- The slender member between elbow and wrist of a fruit-picking arm. Everything it weighs is lifted at each pick.
- Ends: two facing sockets, bore 19.7 mm, 14 mm deep, with their floors 191 mm apart. It is bonded in both.
- A 3 mm spring pin crosses each socket, 7 mm from its floor. Both pins lie parallel to the elbow axis and to each other.
- Load: 2 N m of bending in the upright plane at the elbow end; 10.6 N m if the elbow motor stalls.
- Leads are tied along the outside.
- Drips; 20 a year.

For bending at low weight I take a round tube: 6061-T6, 20 mm outside with a 1.5 mm wall. It is faced to 191 mm, so it touches both socket floors and sets the link's length by itself.

Drawn tube isn't round or exact enough for a thin glue line, so each end is turned to 19.6 mm. The turned length is 15 mm, 1 mm more than the socket's depth, which keeps the step outside. Small chamfers lead the ends in.

The turned end is the weakest section, with a 1.3 mm wall and a section modulus of about 321 mm³. A stalled motor puts 10,600/321 = 33 MPa on it, far below yield.

The 3 mm pin holes lie parallel to the elbow axis, so they sit where upright bending stress is nil. They are drilled in a jig, each measured from its own faced end. The tube is anodised black.

The model, in CadQuery:

```python
"""Upper tube."""

import cadquery as cq

LEAD_IN = 0.5
UPPER_LENGTH = 300
SHEET, FORK_T = 3, 4  # the arm's brackets and its two forks
ELBOW_FORK = 42
HOLDER_WEB = 40
TUBE_D, TUBE_WALL, TUBE_END_D, TUBE_END_L = 20, 1.5, 19.6, 15  # the ends are turned to size
SOCKET_L = 24
SOCKET_FLOOR = 10
CROSS_PIN = 3
SOCKET_PIN = (SOCKET_L + SOCKET_FLOOR) / 2
TUBE_START = ELBOW_FORK + FORK_T + SOCKET_FLOOR
TUBE_L = UPPER_LENGTH - HOLDER_WEB - SHEET - SOCKET_FLOOR - TUBE_START

TUBE_END = [(TUBE_END_D / 2 - LEAD_IN, 0), (TUBE_END_D / 2, LEAD_IN), (TUBE_END_D / 2, TUBE_END_L), (TUBE_D / 2, TUBE_END_L)]

BORE_R = TUBE_D / 2 - TUBE_WALL

tube = (
    cq.Workplane("XZ")
    .polyline([(BORE_R, 0), *TUBE_END, *[(r, TUBE_L - z) for r, z in TUBE_END[::-1]], (BORE_R, TUBE_L)])
    .close()
    .revolve(360, (0, 0, 0), (0, 1, 0))
)

# each pin hole is measured from its own faced end
pins = (
    cq.Workplane("XZ")
    .pushPoints([(0, z) for z in (SOCKET_PIN - SOCKET_FLOOR, TUBE_L - SOCKET_PIN + SOCKET_FLOOR)])
    .circle(CROSS_PIN / 2)
    .extrude(TUBE_D / 2, both=True)
)

result = tube.cut(pins)
```
